- The moving half of a drone arm's folding hinge; the arm swings down for transport, by 76° or 90° depending on its place.
- Datum: the pivot axis; x outward along the arm, z up.
- It swings in a channel 36 mm wide with its roof at z = 18, on a 6 mm pin, between two friction washers 0.8 mm thick and 18 mm across. Side play: 0.15 mm.
- The roof stops it when spread. When folded, its underside at z = −18 meets a plate edge between x = 19 and 24.5.
- Lock: an M4 screw from above at x = 27, in a steel bush with M6 outside, 3.5 mm long.
- Arm tube: 28 mm outside, from x = 10 outward, bonded in with epoxy that fills a gap of 0.2 mm on the diameter; M3 locating screw from below at x = 28; clamp ring of 31 mm bore at x = 38 to 46. Three wires run through.
- Load: 145 N down, 312 mm from the pivot.
- 300 a year, outdoors.

Most of this piece is round about the arm axis, so it is turned and bored from 6061-T6, then milled to two ears and flats. The width is 36 − 1.6 − 0.15 = 34.25 mm.

The landing load pulls the lock with 145 × 312 / 27 = 1,680 N. The flat at z = 18 leaves 3.9 mm of metal over the tube socket, enough for the whole 3.5 mm bush. The pin takes the difference, 1,530 N. On two ears at least 3.9 mm thick that is 33 MPa.

At the 31 mm neck the ring round the 28.2 mm socket sees about 44 MPa, even if the tube gives no help.

The sleeve at the mouth is slit at its sides, on the neutral line of that bending, so the clamp ring can close it. A 26.5 mm bore leaves a shoulder for the tube and a way for the wires.

CAD program (build123d, mm):

```python
"""Knuckle."""

from build123d import *

LEAD = -0.4  # in an outline's corner, a negative size is a chamfer and a positive one a radius
EDGE = -0.3
BLOCK_W = 40
BLOCK_TOP = 20
BLOCK_WALL = 2
MILL_CORNER = 4.2
STOP_Z = BLOCK_TOP - BLOCK_WALL
PIN_D = 6
FRICTION_WASHER, FOLD_PLAY = (6.2, 18, 0.8), 0.15
LOCK_X = 27
LOCK_BUSH_D = 6
KNUCKLE_D, EAR_BAND_D, EAR_R, KNUCKLE_BACK, KNUCKLE_FRONT = 37, 39, 9, 7.5, 38
KNUCKLE_W = BLOCK_W - 2 * BLOCK_WALL - 2 * FRICTION_WASHER[2] - FOLD_PLAY
WAIST, KNUCKLE_NECK, KNUCKLE_SHOULDER_D = (10, 19), (32, 36.5), 33.5
KNUCKLE_WAY, LOCATE_X = 26.5, 28
TUBE_D = 28
TUBE_PLAY = 0.2
SOCKET_DEPTH = 40
SLEEVE_D, SLEEVE_PLAY, SLEEVE_L, SLIT, SLIT_L = 31, 0.06, 12, 2, 11
TUBE_START = KNUCKLE_FRONT + SLEEVE_L - SOCKET_DEPTH
HANGING = (Align.CENTER, Align.CENTER, Align.MAX)
FLIP = Rot(180, 0, 0)


def outline(points, plane=Plane.XY):
    """A polygon whose corners (x, y, size) are rounded or chamfered."""
    with BuildSketch(plane) as sketch:
        Polygon(*[p[:2] for p in points], align=None)
        for x, y, *size in points:
            if size and size[0]:
                corner = sketch.vertices().sort_by_distance((x, y, 0))[0]
                fillet(corner, size[0]) if size[0] > 0 else chamfer(corner, -size[0])
    return sketch.sketch


def facing(point, way):
    return Plane(origin=point, z_dir=way).location


def bore(d, depth, places):
    """Holes that enter at each place, against its z."""
    with Locations(*places):
        Cylinder(d / 2, depth, align=HANGING, mode=Mode.SUBTRACT)


def knuckle_blank():
    """The knuckle as it leaves the lathe."""
    mouth, seat, sleeve = KNUCKLE_FRONT + SLEEVE_L, TUBE_D + TUBE_PLAY, SLEEVE_D - SLEEVE_PLAY
    with BuildPart() as blank:
        corners = [(KNUCKLE_WAY, -EAR_R - 1), (EAR_BAND_D, -EAR_R - 1), (EAR_BAND_D, WAIST[0]), (SLEEVE_D, WAIST[0]), (SLEEVE_D, WAIST[1]), (KNUCKLE_D, WAIST[1]),
                   (KNUCKLE_D, KNUCKLE_NECK[0], EDGE), (SLEEVE_D, KNUCKLE_NECK[0]), (SLEEVE_D, KNUCKLE_NECK[1]), (KNUCKLE_SHOULDER_D, KNUCKLE_NECK[1]),
                   (KNUCKLE_SHOULDER_D, KNUCKLE_FRONT, EDGE), (sleeve, KNUCKLE_FRONT), (sleeve, mouth, LEAD), (seat, mouth, LEAD), (seat, TUBE_START), (KNUCKLE_WAY, TUBE_START)]
        revolve(outline([(x, d / 2, *size) for d, x, *size in corners]), Axis.X)
    return blank.part


def slit(mouth, plane):
    """The slit of a clamp sleeve that ends at x = mouth."""
    with BuildSketch(plane) as sketch:
        with Locations((mouth, 0)):
            SlotOverall(2 * SLIT_L, SLIT)
    return sketch.sketch


with BuildPart() as knuckle:
    add(knuckle_blank())
    Box(200, KNUCKLE_W, 2 * STOP_Z, mode=Mode.INTERSECT)
    with BuildSketch(Plane.XZ):  # two ears round the pivot
        add(outline([(0, -EAR_R), (KNUCKLE_BACK, -EAR_R, MILL_CORNER), (KNUCKLE_BACK, -KNUCKLE_D), (100, -KNUCKLE_D), (100, KNUCKLE_D), (KNUCKLE_BACK, KNUCKLE_D), (KNUCKLE_BACK, EAR_R, MILL_CORNER), (0, EAR_R)]))
        Circle(EAR_R)
    extrude(amount=KNUCKLE_D, both=True, mode=Mode.INTERSECT)
    extrude(slit(KNUCKLE_FRONT + SLEEVE_L, Plane.XZ), SLEEVE_D, both=True, mode=Mode.SUBTRACT)
    bore(PIN_D, KNUCKLE_D, [facing((0, KNUCKLE_D / 2, 0), (0, 1, 0))])
    bore(LOCK_BUSH_D, STOP_Z, [Pos(LOCK_X, 0, STOP_Z)])
    bore(3, STOP_Z, [Pos(LOCATE_X, 0, -STOP_Z) * FLIP])

result = knuckle.part
```
